This gear turns a small crane. It sits on the output shaft of a worm gearbox and walks round a fixed toothed ring.

1. The ring has 87 outside teeth, module 5, pressure angle 20°, and is 50 mm high.
2. The gearbox shaft lies 260 mm from the ring's axis.
3. The shaft has an ISO 14 spline, 8 x 32 x 38. A shoulder level with the ring's top face stops the gear, and a washer and screw hold it from below.
4. A fixed deck, 430 mm in diameter and level with the ring's underside, reaches a little way under the gear's teeth. Keep some air there.
5. The drive gives 430 N m, and a limiter slips at 500 N m. Movement is slow, in both directions, with sudden stops.
6. The centres can vary by a tenth or so, and the teeth are greased by hand.

Sixty are made a year.

Centres of 260 mm at module 5 make 104 teeth in all, so this gear has 17. That is just about the fewest that a 20° hob cuts without undercutting the roots.

At the limiter's 500 N m the tooth force is 500 / 0.0425 = 11.8 kN. The gear is 47 mm wide, which fills the ring's height except for 3 mm of air over the deck. Lewis bending is then 11,800 / (47 × 5 × 0.30) = 167 MPa. Hardened 42CrMo4 takes that with room for sudden stops, and 2.7 mm fillets ease the roots.

The teeth are thinned for 0.4 mm of backlash, so the varying centres can't jam them. Between spline and tooth roots 17 mm of steel remain.

The blank is turned, the spline broached and the teeth hobbed. Both ends are plain, since shoulder and washer hold the gear.

CAD program (CadQuery, mm):

```python
"""Pinion."""

import math
import cadquery as cq

RING_H = 50
MODULE = 5
PINION_TEETH = 17
BACKLASH = 0.4
ROOT_R = 2.7
PINION_GAP = 3  # between its teeth and the deck
PINION_H = RING_H - PINION_GAP
SPLINES, PINION_BORE, SPLINE_D, SPLINE_W, SPLINE_R = 8, 32, 38, 6, 0.5  # ISO 14 spline 8 x 32 x 38


def polar(radius, angle):
    return radius * math.cos(math.radians(angle)), radius * math.sin(math.radians(angle))


def gear_outline(teeth, backlash=0):
    """Involute teeth of 20 degrees, one of them on +x."""
    pitch_r = MODULE * teeth / 2
    base_r, root_r, tip_r = pitch_r * math.cos(math.radians(20)), pitch_r - 1.25 * MODULE, pitch_r + MODULE

    def half(r):
        involute = [math.tan(a) - a for a in (math.radians(20), math.acos(min(base_r / r, 1)))]
        return math.degrees((math.pi * MODULE / 2 - backlash) / (2 * pitch_r) + involute[0] - involute[1])

    foot_r = max(base_r, root_r)
    radii = [foot_r + (tip_r - foot_r) * (k / 5) ** 1.5 for k in range(6)]
    step = 360 / teeth
    outline = cq.Workplane("XY").moveTo(*polar(foot_r, -half(foot_r)))
    for k in range(teeth):
        at = k * step
        rising, falling = ([polar(r, at + side * half(r)) for r in radii] for side in (-1, 1))
        outline = (
            outline.spline(rising[1:], includeCurrent=True)
            .threePointArc(polar(tip_r, at), falling[-1])
            .spline(falling[-2::-1], includeCurrent=True)
        )
        if foot_r > root_r:
            outline = outline.lineTo(*polar(root_r, at + half(root_r)))
        outline = outline.threePointArc(polar(root_r, at + step / 2), polar(root_r, at + step - half(root_r)))
        if foot_r > root_r and k < teeth - 1:
            outline = outline.lineTo(*polar(foot_r, at + step - half(foot_r)))
    return outline.close()


def spline():
    """The pinion's bore."""
    bore = cq.Workplane("XY").circle(PINION_BORE / 2).extrude(PINION_H)
    key = (
        cq.Workplane("XY")
        .box(SPLINE_D / 2, SPLINE_W, PINION_H, centered=(False, True, False))
        .edges("|Z and >X")
        .fillet(SPLINE_R)
    )
    for k in range(SPLINES):
        bore = bore.union(key.rotate((0, 0, 0), (0, 0, 1), 360 * k / SPLINES))
    return bore


root_r = MODULE * PINION_TEETH / 2 - 1.25 * MODULE
result = (
    gear_outline(PINION_TEETH, BACKLASH)
    .extrude(PINION_H)
    .edges("|Z")
    .filter(lambda e: abs(math.hypot(e.Center().x, e.Center().y) - root_r) < 0.01)
    .fillet(ROOT_R)
    .cut(spline())
)
```
